- Separates a small circuit board from the bare metal disc to which it is screwed, inside a robot joint.
- Board: 46 mm across with a 19 mm hole in the middle. A snap bushing in that hole has barbs 19.8 mm across under the board.
- Metal disc: its flat hub is at least 47 mm across. The hole in its middle is at least 22 mm, and the bushing reaches into it.
- Two M2.5 screws on a 38 mm circle, at 22.5° and 202.5°, clamp the board down.
- The board runs on 3.3 V. The joint turns, but board and disc move together.
- Dry and closed; some vibration.
- Six in each arm, 9,000 a year.

With only 3.3 V to keep apart, the film has to survive handling and solder points more than voltage. PET 0.5 mm thick does that, lies flat and is die cut from sheet, which suits 9,000 plain discs a year.

It is 47 mm across, so it stands out 0.5 mm beyond the board all round, and a board that sits a little off centre still can't touch metal. It doesn't reach beyond the smallest hub.

The hole in the middle is 22 mm. The bushing's barbs, 19.8 mm across, pass through it with about 1 mm to spare, so the board lies flat on the film. Two 3 mm holes let the M2.5 screws through. The screws clamp board and film together, and no glue is needed.

The part in CadQuery (millimetres):

```python
"""Sensor insulator."""

import cadquery as cq

SENSOR_BOARD_D = 46
SENSOR_BOARD_PCD = 38
SENSOR_BOARD_TURN, INSULATOR_T, INSULATOR_BORE = 22.5, 0.5, 22

result = (
    cq.Workplane("XY")
    .circle(SENSOR_BOARD_D / 2 + 0.5)
    .circle(INSULATOR_BORE / 2)
    .extrude(INSULATOR_T)
    .cut(
        cq.Workplane("XY")
        .polarArray(SENSOR_BOARD_PCD / 2, SENSOR_BOARD_TURN, 360, 2)
        .circle(1.5)
        .extrude(INSULATOR_T)
    )
)
```
